A toy robot dog's battery pack (36 g, 10.8 mm across, 32 mm along) stands over an opening in its curved belly, and this part closes the opening, carries the pack and may open only with a tool; its screw must stay with it. Taking the pack's underside as z = 0 and its middle as y = 0, the opening runs from y = −25.75 to 26.5 and is 20 mm wide, narrowing to 8 mm over the last 9 mm; the belly's skin lies about 4 mm below zero in front, 8 mm in the middle and 1 mm at the back. The body offers a slot 8.6 mm wide past the front edge, from z = −1.75 to 0.65, a flat at z = 4.8 with an M2.5 nut above it at y = 21.8, and a plug 5.6 mm wide to support at y = −21.6, z = 3.5; 100,000 a year must survive drops from 850 mm.

The door has to lock, carry the pack and continue the belly, so I mould it in ABS as a 2 mm skin with the belly's own curve and 0.25 mm of play all round, but 0.35 mm along the two slanting edges at the back. The skin bulges well below the pack. Two ribs, 1.2 mm wide and 24 mm long, rise to z = 0 to carry it, and two short posts rise to 3.5 for the plug.

An 8 mm wide tongue hooks into the front slot, so one screw at the back is enough. Its boss, 7.8 mm across, meets the flat at z = 4.8. Inside is a lip 1.2 mm thick with a 2.1 mm hole. The M2.5 thread is run through it once; after that the screw's thin waist turns freely there and the thread can't drop out. Above the lip, a 2.9 mm bore takes the thread when it is undone. The head sits in a 5.4 mm well, below the skin.

The tongue's root runs back to y = −22.95, 0.3 mm into the plug's two posts. A root 0.5 mm shorter would stop 0.2 mm short of them, and the mould's steel in these slits, 2 mm deep, would be too thin to last.

CAD program (FreeCAD, mm):

```python
"""Cell door."""

import FreeCAD as App
import Part
from FreeCAD import Vector
from math import cos, hypot, pi, radians, sin, tan, tanh

WALL = 2  # of all shells
DRAFT = 0.6  # degrees, on bosses and ribs
SLOPE = tan(radians(DRAFT))
RIB = 1.2  # at its free edge
CLEAR_D = 2.9
WELL_D = 5.4
FAR = 90  # past the far wall of any shell
TRUNK_FROM, TRUNK_TO, BREAST, RUMP_END, TRUNK_FULL = 21.5, 136, 42.5, 39, 2.25
TRUNK_ROWS = [(116, 43, 39.5), (119.5, 39.5, 38.5), (118.5, 34.5, 33.5), (114.5, 31.5, 29), (113.5, 33, 31), (111, 35, 32.5)]
NECK_AT, NECK_TILT = (0, 10.5, 161), 16
SIDES = (1, -1)


def egg(offset, low, high, across, along):
    """A rounded body with the half sizes low and high on each axis; across and along say how full it is (2: an ellipse)."""
    a, b, c = (abs(v / (m if v < 0 else p)) for v, m, p in zip(offset, low, high))
    return (1 - 1 / (((a**across + b**across) ** (along / across) + c**along) ** (1 / along) + 1e-9)) * (hypot(*offset) + 1e-9)


def blend(a, b, reach):
    """Two bodies run into each other with a fillet."""
    return min(a, b) - (max(reach - abs(a - b), 0) / reach) ** 3 * reach / 6


def row_at(rows, start, end, place):
    """The row at any place, on a fair curve along the given ones."""
    last = len(rows) - 1
    u = (place - start) / (end - start) * last
    held = min(max(u, 0), last)
    k = min(int(held), last - 1)
    t = held + 0.4 * tanh((u - held) / 0.4) - k
    shares = (1 - t) ** 3, 3 * t**3 - 6 * t * t + 4, -3 * t**3 + 3 * t * t + 3 * t + 1, t**3
    return [sum(s * v for s, v in zip(shares, (2 * c[0] - c[1], *c, 2 * c[-1] - c[-2])[k : k + 4])) / 6 for c in zip(*rows)]


def trunk_form(x, y, z):
    middle, width, height = row_at(TRUNK_ROWS, TRUNK_FROM, TRUNK_TO, y)
    barrel = egg((x, z - middle, y - min(max(y, TRUNK_FROM), TRUNK_TO)), (width, height, BREAST), (width, height, RUMP_END), TRUNK_FULL, TRUNK_FULL)
    y, z, c, s = y - NECK_AT[1], z - NECK_AT[2], cos(radians(NECK_TILT)), sin(radians(NECK_TILT))
    withers = egg((x, y * c + z * s, z * c - y * s + 15), (30, 30, 20), (30, 30, 10), 2, 2.5)
    return blend(barrel, withers, 14)


def reach(form, start, way):
    """How far it is from a point inside to the skin."""
    (x, y, z), (u, v, w), low, high = start, way, 0, FAR
    for _ in range(19):
        t = (low + high) / 2
        low, high = (t, high) if form(x + u * t, y + v * t, z + w * t) < 0 else (low, t)
    return low


def skin_point(form, start, way):
    """Where a ray from inside meets the skin, and the normal there."""
    point = start + way * reach(form, start, way)
    x, y, z = point
    normal = Vector(*(form(x + a, y + b, z + c) - form(x - a, y - b, z - c) for a, b, c in ((0.7, 0, 0), (0, 0.7, 0), (0, 0, 0.7))))
    normal.normalize()
    return point, normal


def ring(form, centre, axis, first, opening, count):
    """Points round an axis, on rays that open from it by an angle."""
    turns = [2 * pi * k / count for k in range(count)]
    ways = [first * cos(t) + axis.cross(first) * sin(t) for t in turns]
    return [skin_point(form, centre, axis * cos(radians(opening)) + way * sin(radians(opening))) for way in ways]


def rings():
    """The rings of the trunk's skin from end to end."""
    steps = [(TRUNK_FROM, 3 + 7.25 * k) for k in range(12)]
    steps += [(TRUNK_FROM + (TRUNK_TO - TRUNK_FROM) * k / 19, 90) for k in range(20)]
    steps += [(TRUNK_TO, 99.6 + 9.7 * k) for k in range(9)]
    return [ring(trunk_form, Vector(0, at, row_at(TRUNK_ROWS, TRUNK_FROM, TRUNK_TO, at)[0]), Vector(0, -1, 0), Vector(1, 0, 0), opening, 40)
            for at, opening in steps]


def spline(points, start, end):
    """A cubic spline through points at whole parameters, with the given rates at its ends."""
    n = len(points) - 1
    poles = [points[0], points[0] + start * (1 / 3), *points[1:-1], points[-1] - end * (1 / 3), points[-1]]
    for _ in range(40):  # the poles settle quickly
        for k in range(2, n + 1):
            before = 1 / 4 if k == 2 else 1 / 6
            after = 1 / 4 if k == n else 1 / 6
            poles[k] = (points[k - 1] - poles[k - 1] * before - poles[k + 1] * after) * (1 / (1 - before - after))
    curve = Part.BSplineCurve()
    curve.buildFromPolesMultsKnots(poles, [4] + [1] * (n - 1) + [4], [float(k) for k in range(n + 1)], False, 3)
    return curve.toShape()


def fair(points):
    """A smooth closed outline through an even number of points, in two halves; unlike rates at their ends keep a loft from twisting."""
    n = len(points) // 2
    rate = lambda p, k: (p[k + 1] - p[k - 1]) * (2 / 3) - (p[k + 2] - p[k - 2]) * (1 / 12)
    return Part.Wire([spline(p[: n + 1], rate(p, 0), rate(p, n) * 1.002) for p in (points, points[n:] + points[:n])])


def skin(laid, depth=0):
    """The solid that lies at a depth under a skin: two lofted sides, closed by a small flat at each end."""
    loops = [[point - normal * depth for point, normal in loop] for loop in laid]
    for k in (0, -1):
        level = sum(p.y for p in loops[k]) / len(loops[k])
        loops[k] = [Vector(p.x, level, p.z) for p in loops[k]]
    return Part.makeLoft([fair(loop) for loop in loops], True, False, False, 8)


def both_sides(half):
    return half + [(-x, y) for x, y in half[-2:0:-1]]


def post(at, z, d, length):
    """A drafted round post, d across at its top z; it thickens downward."""
    return Part.makeCone(d / 2, d / 2 + SLOPE * length, length, Vector(*at, z), Vector(0, 0, -1))


def bar(at, z, size, length):
    """A drafted rib of that size at its top z, like a post."""
    wires = []
    for h, more in ((z, 0), (z - length, 2 * SLOPE * length)):
        x, y = (size[0] + more) / 2, (size[1] + more) / 2
        corners = [(-x, -y), (x, -y), (x, y), (-x, y), (-x, -y)]
        wires.append(Part.makePolygon([Vector(at[0] + a, at[1] + b, h) for a, b in corners]))
    return Part.makeLoft(wires, True, True)


def bore(d, low, high, at):
    return Part.makeCylinder(d / 2, high - low, Vector(*at, low))


BAY = Vector(0, 137.5, 86.3)  # under the battery pack, which stands in the rump and so steadies the dog
PACK_SIZE = (10.8, 32, 45)
DOOR_Y, DOOR_W, DOOR_SCREW_Y, DOOR_SEAT, DOOR_TONGUE = (-25.75, 26.5), 20, 21.8, 4.8, 8
PLUG_Y = -21.6
PLUG_Z = 3.5
CAPTIVE_LIP = (2.1, 1.2)
CAPTIVE_ROOM = 2.9
CAPTIVE_SEAT = -CAPTIVE_LIP[1] - CAPTIVE_ROOM


def door_outline(play):
    """The door's prism; its ends slant a little, like those of the body's opening, whose mould halves draw sideways."""
    (front, back), w = DOOR_Y, DOOR_W / 2 - play
    spots = [(0, front + play), (w, front + play + 0.3), (w, back - 9 - play), (w - 6, back - play - 0.15), (0, back - play)]
    points = [Vector(x, y, -12) for x, y in both_sides(spots)]
    return Part.Face(Part.makePolygon(points + points[:1])).extrude(Vector(0, 0, 12 + DOOR_SEAT - 0.6))


TRUNK_RINGS = rings()


def belly(depth):
    """The trunk's skin as the door's own frame sees it."""
    return skin(TRUNK_RINGS, depth).translated(-BAY)


def captive_well(at, face):
    """In a lid that closes on that height: the well of its screw, the lip that the thread is run through once, and room for the thread when it is undone."""
    seat, lip = face + CAPTIVE_SEAT, face - CAPTIVE_ROOM
    return [post(at, seat, WELL_D, 8), bore(CAPTIVE_LIP[0], seat, lip, at), bore(CLEAR_D, lip, face, at)]


def door_well():
    return captive_well((0, DOOR_SCREW_Y), DOOR_SEAT)


room = belly(WALL).cut(post((0, DOOR_SCREW_Y), DOOR_SEAT, 7.8, 12))
for s in SIDES:
    room = room.cut(bar((s * 3, 1), 0, (RIB, PACK_SIZE[1] - 8), 8))  # the pack stands on two ribs
    room = room.cut(bar((s * 2.7, PLUG_Y), PLUG_Z, (RIB, 3.2), 8))  # and its plug on two posts

door = belly(0).cut(room)
door = door.common(door_outline(0.25).fuse(bore(9, DOOR_SEAT - 1, DOOR_SEAT + 1, (0, DOOR_SCREW_Y))))

# tongue; its root joins the posts
root = Part.makeBox(DOOR_TONGUE, 2.5, 2.6, Vector(-DOOR_TONGUE / 2, DOOR_Y[0] + 1.55 - 2.5 / 2, -2.6))
tip = Part.makeBox(DOOR_TONGUE, 2.2, 1.5, Vector(-DOOR_TONGUE / 2, DOOR_Y[0] - 0.7 - 2.2 / 2, -1.5))
door = door.fuse(root.fuse(tip)).removeSplitter()

for tool in door_well():
    door = door.cut(tool)

result = door
Part.show(result)
```
